This roller carries a 2.8 t tracked machine on the inner face of its rubber track. It turns on a fixed axle.

- The axle's middle lies 75 mm from the track's running face.
- The track has guide horns 28 mm high, which stand from 17 to 38 mm either side of its centre line.
- Two sealed ball bearings, 35 x 80 x 21 mm, have their inner faces 36.2 mm either side of the middle. Outside each come a seal, 45 x 80 x 12 mm, and a fixed collar of 79 mm diameter that ends 78.2 mm from the middle.
- The narrowest brackets stand 162.4 mm apart.
- On a stump, one roller takes half the machine, 13.8 kN. It turns at up to 290 rpm.
- It runs in mud, water and grit.
- 840 are needed a year.

The bearing bores have to be machined whatever the blank, so at 840 a year I turn the whole roller from C45 bar, from both ends, and pay for no pattern.

Two treads of 150 mm diameter start 44 mm from the middle, 6 mm clear of the horns. Between them an 88 mm waist clears the horns' tips by 3 mm. The roller is 156.4 mm wide, which leaves 3 mm to each bracket.

Each end has one bore of 79.97 mm for bearing, seal and collar. The outer ring is a press fit, and the collar closes the bore to a gap of about 0.5 mm, which can be packed with grease. A 66 mm bore between the seats leaves a 7 mm shoulder for each bearing.

The wall is thinnest, 4 mm, where the waist passes over the bearing seat. With 13.8 kN on one tread, 14 mm outside its bearing, the moment is 200 Nm and the stress about 9 MPa.

The model, in CadQuery:

```python
"""Track roller."""

import cadquery as cq

T8 = 7.94
T16 = 15.88
ROLLER_R = 75
FRAME_HALF = 105
FRAME_IN = FRAME_HALF - T8
WAIST_R = 44
TREAD_FROM = 44
WHEEL_BORE = 79.97
WHEEL_STACK = 42
WHEEL_GAP = 3
YOKE_IN = FRAME_IN - T16  # half the gap between the narrowest brackets
WHEEL_HALF = YOKE_IN - WHEEL_GAP  # half the roller's width
WHEEL_SEAT = WHEEL_HALF - WHEEL_STACK


def spun(*profile):
    """A profile of (radius, z) revolved about z."""
    return cq.Workplane("XZ").polyline(profile).close().revolve(360, (0, 0), (0, 1))


def wheel_bore():
    """Seats for two sealed bearings 6307 and their cassette seals"""
    r = WHEEL_BORE / 2
    side = [(33, WHEEL_SEAT), (r, WHEEL_SEAT), (r, WHEEL_HALF - 1), (41, WHEEL_HALF), (0, WHEEL_HALF)]
    return spun(*[(r, -z) for r, z in side[::-1]], *side)


def make_track_roller():
    half = [(WAIST_R, TREAD_FROM), (ROLLER_R, TREAD_FROM), (ROLLER_R, WHEEL_HALF - 3), (ROLLER_R - 3, WHEEL_HALF), (0, WHEEL_HALF)]
    roller = spun(*[(r, -z) for r, z in half[::-1]], *half)  # its treads straddle the guide horns
    return roller.cut(wheel_bore())


result = make_track_roller()
```
